This plate fixes the upper half of a stamping tool to the press ram and passes on about 110 kN; the ram has T-slots for M16 bolts 265 mm apart, strap clamps are at hand, and the footprint may be 380 x 500 mm. From its centre, guide bushes 44 mm across and 58 mm long, standing 20 mm out below, sit at (-101.5, 153), (129.5, 156), (-101.5, -156) and (129.5, -156), and two punch modules cover x -64 to 92 at y 48 to 211 and -211 to -26. Each module hangs its stripper on four shoulder screws with 16 mm heads and 5 mm keys, at x -36 and 64, y 109, 147, -99 and -145, which must rise 7.5 mm but find only 6 mm in the module; a U-shaped plate at (-120, 11) couples a drive screw with 2.3 kN, a hoist lifts the half by one eye bolt, and 12 shoes are needed a year.

Punches meet their dies only if modules and guide bushes are in line, so the bush bores and dowel holes are machined in one set-up. The shoe is milled from C45 and ground. It needs no hardening: 110 kN over the modules' 54,000 mm² is 2 MPa.

It measures 320 x 440 x 40 mm. The thickness holds 38 mm of each bush and keeps its end 2 mm below the ram face. One bore lies 3 mm nearer the centre line, so the halves close one way only.

Two open slots on the left edge, 266 mm apart and 24 mm wide, leave M16 bolts room for the ram's 265 mm. They are 30 mm deep, which keeps about 10 mm of steel to the nearest bush bore. The right edge is left for strap clamps.

Recesses 3 mm deep over the shoulder screws raise their travel from 6 to 9 mm. Holes of 9 mm let a key reach them from above. M8 screw heads lie 8.5 mm deep, clear of the ram, and an M16 thread takes the eye bolt.

The part in FreeCAD (millimetres):

```python
"""Upper shoe."""

import math
import FreeCAD as App
import Part
from FreeCAD import Vector


def rect(x0, x1, y0, y1):
    return [(x0, y0), (x1, y0), (x1, y1), (x0, y1)]


def rounded(points):
    return [(x, y, CORNER_R) for x, y in points]


def polar(radius, angle):
    return radius * math.cos(math.radians(angle)), radius * math.sin(math.radians(angle))


def pairs(offset, *ys):
    """Places on both sides of the modules' centre line."""
    return [(MODULE_X + side * offset, y) for y in ys for side in (-1, 1)]


PITCH = {3: 0.5, 4: 0.7, 5: 0.8, 6: 1, 8: 1.25, 12: 1.75, 16: 2}
TAP_DRILL = {3: 2.5, 4: 3.3, 5: 4.2, 6: 5, 8: 6.8, 12: 10.2, 16: 14}
THREAD_DEPTH = {4: 10, 5: 12, 8: 20}
CLEARANCE = {3: 3.4, 4: 4.5, 5: 5.5, 8: 9, 12: 13.5}
COUNTERBORE = {4: 8, 5: 9.5, 8: 14, 12: 20}
SINK = 8.5  # M8 heads lie this deep
DOWEL_D = 8
U_DOWEL_D = 5
SHOULDER_HEAD_D = 16
EDGE = 0.8
CORNER_R = 1  # takes the edge off the plates' upright corners
REAM_UNDER = 0.02
SHOE_T = 40
SHOE_W, SHOE_L = 320, 440
SHOE = rounded(rect(-SHOE_W / 2, SHOE_W / 2, -SHOE_L / 2, SHOE_L / 2))
MODULE_X, UNIT_Y = 14, 11
POST_X, POST_Y, POST_OFFSET = 115.5, 156, 3  # one post is offset, so that the upper half goes on one way only
POSTS = [(MODULE_X - POST_X, POST_Y - POST_OFFSET), *pairs(POST_X, POST_Y, -POST_Y)[1:]]
MAIN_BUSH_D = 44
RAM_SLOT_Y, RAM_SLOT_W, RAM_SLOT_DEPTH, RAM_SLOT_R = 133, 24, 30, 7.5  # for M16 T-bolts
SHANK_HOLE, SETTING_HOLE = (MODULE_X, UNIT_Y), (-144, UNIT_Y)
HANGER_ROOM = 3  # in the upper shoe, so that a stripper can ride over a doubled strip

ENTRY = dict(screws=pairs(65, 197, 129, 60.5), dowels=pairs(42.5, 163, 92.5), hangers=pairs(50, 147, 109))
EXIT = dict(screws=pairs(65, -39.5, -117.5, -197.5), dowels=pairs(42.5, -81.5, -163), hangers=pairs(50, -99, -145))
BOTH = {name: places + EXIT[name] for name, places in ENTRY.items()}
UPPER_DOWELS = ENTRY["dowels"][::3] + EXIT["dowels"][::3]  # two to a module; its other two dowel holes don't go on into the shoe
DRIVE = (-120, UNIT_Y)
NOTCH_R = 29.5
NOTCH_ANGLE = 14
U_SCREWS = [polar(40, a) for a in (-65, 65, -30, 30)] + [(-12, -39.5), (-12, 39.5)]
U_DOWELS = [(0, -40.5), (0, 40.5)]
INDEX_PIN = polar(NOTCH_R, NOTCH_ANGLE)


def outline(points):
    """A polygon with square corners; the third number at a corner is its own radius."""
    corners = []
    for i, (x, y, r) in enumerate(points):
        p = Vector(x, y, 0)
        before = (Vector(*points[i - 1][:2], 0) - p).normalize()
        after = (Vector(*points(i + 1)[:2], 0) - p).normalize() if callable(points) else \
            (Vector(*points[(i + 1) % len(points)][:2], 0) - p).normalize()
        middle = p + (before + after) * (r * (1 - math.sqrt(0.5)))
        corners.append((p + before * r, middle, p + after * r))
    edges = []
    for i, (start, middle, end) in enumerate(corners):
        edges.append(Part.Arc(start, middle, end).toShape())
        edges.append(Part.LineSegment(end, corners[(i + 1) % len(corners)][0]).toShape())
    return Part.Face(Part.Wire(edges))


def slab(face, thickness):
    """A plate with the edges of both faces chamfered."""
    plate = face.extrude(Vector(0, 0, thickness))
    rims = [e for e in plate.Edges if abs(e.CenterOfMass.z - thickness / 2) > thickness / 2 - 0.01]
    return plate.makeChamfer(EDGE, rims)


def holes(places, d, z0, z1):
    return [Part.makeCylinder(d / 2, abs(z1 - z0), Vector(x, y, min(z0, z1))) for x, y in places]


def blind_threads(places, size, z, way=-1):
    """Tapped from z, and drilled three pitches further."""
    return (holes(places, size, z, z + way * THREAD_DEPTH[size])
            + holes(places, TAP_DRILL[size], z, z + way * (THREAD_DEPTH[size] + 3 * PITCH[size])))


def counterbores(places, size, z0, z1, depth=SINK):
    """For screws that enter at z0."""
    return (holes(places, CLEARANCE[size], z0, z1)
            + holes(places, COUNTERBORE[size], z0, z0 + math.copysign(depth, z1 - z0)))


def upper_shoe_outline():
    x0, x1 = -SHOE_W / 2, RAM_SLOT_DEPTH - SHOE_W / 2
    points = list(SHOE)
    for y in (RAM_SLOT_Y, -RAM_SLOT_Y):
        y0, y1 = y + RAM_SLOT_W / 2, y - RAM_SLOT_W / 2
        points += [(x0, y0, 5), (x1, y0, RAM_SLOT_R), (x1, y1, RAM_SLOT_R), (x0, y1, 5)]
    return outline(points)


def on_drive(places):
    return [(DRIVE[0] + x, DRIVE[1] + y) for x, y in places]


shoe = slab(upper_shoe_outline(), SHOE_T)
for tools in (
    holes(POSTS, MAIN_BUSH_D, 0, SHOE_T),
    counterbores(BOTH["screws"], 8, SHOE_T, 0),
    holes(UPPER_DOWELS, DOWEL_D - REAM_UNDER, 0, SHOE_T),
    holes(BOTH["hangers"], CLEARANCE[8], 0, SHOE_T),  # for the hangers' key
    holes(BOTH["hangers"], SHOULDER_HEAD_D + 1, 0, HANGER_ROOM),
    holes([SHANK_HOLE], 16, 0, SHOE_T),
    holes([SETTING_HOLE], CLEARANCE[8], 0, SHOE_T),
    blind_threads(on_drive(U_SCREWS), 5, 0, 1),
    holes(on_drive(U_DOWELS), U_DOWEL_D - REAM_UNDER, 0, SHOE_T),
    holes(on_drive([INDEX_PIN]), DOWEL_D - REAM_UNDER, 0, SHOE_T),
):
    shoe = shoe.cut(tools)

result = shoe
Part.show(result)
```
